A robot's wrist body swings ±115° between two cheeks. A reducer carries it on one side. This part is its pivot on the other, and a fast shaft passes through the middle. Heights run from the wrist centre along the swing axis.

- Wrist body: flat face at 46 mm with a 40 mm bore, 22 mm deep, sealed by an O-ring at its mouth; four M4 threads on a 51 mm circle.
- Cheek: a 63 mm bore round the pivot. A fixed cap fills it from 57 mm outward, and has a 37 mm bore for the pivot's bearing.
- Pivot bearing: 25 × 37 × 7 mm, from 59 to 66 mm.
- Shaft: 10 mm, at about 2,800 rpm, in a 10 × 19 × 5 bearing from 27 to 32 mm. A 10 × 18 × 4 shaft seal keeps the body's grease in.
- Load on the pivot: 400 N at most, in a hard start.
- One per robot, 300 a year.

Two bearings, a seal and a spigot must share one axis, which makes this a turned part. I use C45 because the pivot's wall is only 3.5 mm between the outer bearing seat and the seal, and both are pressed on or in.

From the inside out: a 39.96 mm spigot, 19 mm long, centres the part in the body, and its end holds the shaft's bearing right at 27 mm. A 60 mm flange, 5 mm thick, takes the four M4 screws. It turns inside the 63 mm bore with 1.5 mm all round, and the screw heads end at 55 mm, 2 mm short of the cap. A 28 mm shoulder stops the pivot bearing at 59 mm, on its 25 mm seat.

The bore is 15 mm round the shaft, and widens to 18 mm in the last 4 mm for the seal. At 400 N the flange's root sees under 3 MPa, so the neighbours set the diameters, not strength.

CAD program (FreeCAD, mm):

```python
"""Trunnion."""

import math
import FreeCAD as App
import Part
from FreeCAD import Vector

CLEARANCE = {3: 3.4, 4: 4.5, 5: 5.5, 6: 6.6, 8: 9, 10: 11, 12: 13.5}
SLIP = 0.04  # a spigot is this much under its seat
LIGHT_PRESS = 0.01
LEAD = 0.5  # lead-in chamfers


def polar(radius, angle):
    return radius * math.cos(math.radians(angle)), radius * math.sin(math.radians(angle))


def circle_of(count, diameter, first=0.0):
    return [polar(diameter / 2, first + 360 * k / count) for k in range(count)]


def contour(steps, way, start, edge=LEAD):
    """(radius, z) along the outside (way 1) or the bore (way -1), with every outer corner chamfered."""
    points, low = [], start
    for k, (diameter, high) in enumerate(steps):
        r = diameter / 2
        first, last = (edge if not 0 <= j < len(steps) or way * (r - steps[j][0] / 2) > 1.5 * edge else 0 for j in (k - 1, k + 1))
        points += [(r - way * first, low), (r, low + first), (r, high - last), (r - way * last, high)]
        low = high
    return list(dict.fromkeys(points))


def turned(profile):
    """Revolves (radius, height) points about the z axis."""
    points = [Vector(r, 0, h) for r, h in profile]
    face = Part.Face(Part.makePolygon(points + points[:1]))
    return face.revolve(Vector(0, 0, 0), Vector(0, 0, 1), 360)


BODY_HALF = 46
BODY_BORE = 40
SCREW_D = 4
SCREW_GRIP = 5
CROSS_BEARINGS_Z = (27, 78)
SUPPORT_BEARING_Z = 59
CROSS_SHAFT_SEAL = (10, 18, 4)

# (diameter, up to z) for each step of the outside and of the bore
OUTSIDE = [(BODY_BORE - SLIP, BODY_HALF), (60, BODY_HALF + 5), (28, SUPPORT_BEARING_Z), (25 + LIGHT_PRESS, 66)]
INSIDE = [(19 - LIGHT_PRESS, 32), (15, 66 - CROSS_SHAFT_SEAL[2]), (CROSS_SHAFT_SEAL[1], 66)]

trunnion = turned(contour(OUTSIDE, 1, CROSS_BEARINGS_Z[0]) + contour(INSIDE, -1, CROSS_BEARINGS_Z[0])[::-1])

# Clearance holes
holes = [Part.makeCylinder(CLEARANCE[SCREW_D] / 2, SCREW_GRIP, Vector(x, y, BODY_HALF)) for x, y in circle_of(4, 51, 45)]
trunnion = trunnion.cut(holes)

result = trunnion
Part.show(result)
```
